This is the floor of a cargo drone's body. Sizes are in mm from its centre, x to the right.
- Four arms lie on it along the diagonals. Each has M6 threads 160 and 270 out, 11 either side of its axis, and 10 mm dowels on the axis at 160 and 270 that reach down past the arm.
- Full thrust makes each arm pull outward in the floor's plane with 9 kN. Either dowel must hold that alone.
- M5 leg screws pass at (±120.3, ±214.7), (±148.7, ±196.1) and (±122.4, ±187.0).
- Side walls, 2 thick, stand centred on x = ±202, with 20 mm tabs at y = ±68.
- A carrier takes 2.9 mm screws at (0, ±45). Cable grommets for 10 mm holes sit at (±70, ±150).
- It closes two covers from y = ±137 to ±268, 468 wide, with tapered front corners.
- Outdoor use; 40 a year.

Thrust makes the arms pull on this sheet, so it won't buckle and can be thin. The dowels set the thickness. One dowel alone puts 9,000 / (10 x 2) = 450 MPa on the edge of its hole in 2 mm sheet. 7075-T6 yields at about 500, while 6061 at 275 would need 3.3 mm.

Forty a year suits laser cutting, with no tool to pay for. The eight dowel holes are bored on the mill to 10.1 mm, because they set where the arms stand and must share the load. The M6 and M5 holes have ordinary clearance.

The outline is 470 x 538 mm. It follows the covers at both ends and narrows to 414 mm between them, just outside the side walls. Each wall tab gets a slot 0.3 mm larger than itself, so the walls locate without screws.

The part in CadQuery (millimetres):

```python
"""Lower deck. Heights count from the plane of the arms, so it lies from z = -31 to -29; an upper deck lies on top of the arms."""

import math
import cadquery as cq

ARM_ANGLES = (-45, 45, 135, 225)
SKID_X = 391
SHEET = 2
LOWER_Z = -29  # inner face of the deck
BELLY_Z = LOWER_Z - SHEET
BODY_X, BODY_Y, NOSE_X, SHOULDER_Y, WAIST_X, WAIST_Y = 235, 269, 125, 199, 207, 136
SKIRT_X, TAB_YS, TAB_L = 201, (-68, 68), 20
BELLY_WAYS, BELLY_WAY_D = [(x, y) for x in (-70, 70) for y in (-150, 150)], 10
ARM_BOLTS = [(x, y) for x in (160, 270) for y in (-11, 11)]
ARM_PINS = [(x, 0) for x, _ in ARM_BOLTS[::2]]
ARM_PIN_D = 10
ARM_PIN_PLAY = 0.1
LEG_X = 129
LEG_Y = 197
SKID_CORNER = 597
LEG_BOLTS = [(10, -17), (10, 17), (-12, 0)]
LEG_HEADING = math.degrees(math.atan2(SKID_CORNER - LEG_Y, SKID_X - LEG_X))
HALVES = (0, 180)
CLEAR = {3: 3.4, 4: 4.5, 5: 5.5, 6: 6.6}


def mirrored(quarter):
    """A closed outline from its first quadrant."""
    half = quarter + [(-x, y) for x, y in reversed(quarter)]
    return half + [(x, -y) for x, y in reversed(half)]


def turned(points, angle):
    """Points turned about the origin, by degrees."""
    c, s = math.cos(math.radians(angle)), math.sin(math.radians(angle))
    return [(x * c - y * s, x * s + y * c) for x, y in points]


DECK_BOLTS, DECK_PINS = ([p for a in ARM_ANGLES for p in turned(points, a)] for points in (ARM_BOLTS, ARM_PINS))
BLOCK_BOLTS = [
    p
    for h in HALVES
    for s in (-1, 1)
    for p in turned([(LEG_X + x, s * LEG_Y + y) for x, y in turned(LEG_BOLTS, s * LEG_HEADING)], h)
]
TABS = [(s * (SKIRT_X + SHEET / 2), y) for s in (-1, 1) for y in TAB_YS]
CARRIER_BOLTS = [(0, -45), (0, 45)]

deck = (
    cq.Workplane("XY", origin=(0, 0, BELLY_Z))
    .polyline(mirrored([(WAIST_X, WAIST_Y), (BODY_X, WAIST_Y), (BODY_X, SHOULDER_Y), (NOSE_X, BODY_Y)]))
    .close()
    .extrude(SHEET)
)
for y, radius in ((BODY_Y, 70), (SHOULDER_Y, 25), (WAIST_Y, 3)):
    deck = deck.edges("|Z").filter(lambda e: abs(abs(e.Center().y) - y) < 1e-4).fillet(radius)

# What the deck is pierced for: arms, legs, carrier, belly ways and side walls
for points, d in (
    (DECK_BOLTS, CLEAR[6]),
    (BLOCK_BOLTS, CLEAR[5]),
    (CARRIER_BOLTS, CLEAR[3]),
    (BELLY_WAYS, BELLY_WAY_D),
    (DECK_PINS, ARM_PIN_D + ARM_PIN_PLAY),
):
    deck = deck.faces(">Z").workplane(origin=(0, 0, 0)).pushPoints(points).circle(d / 2).cutThruAll()
deck = deck.faces(">Z").workplane(origin=(0, 0, 0)).pushPoints(TABS).rect(SHEET + 0.3, TAB_L + 0.3).cutThruAll()

result = deck
```
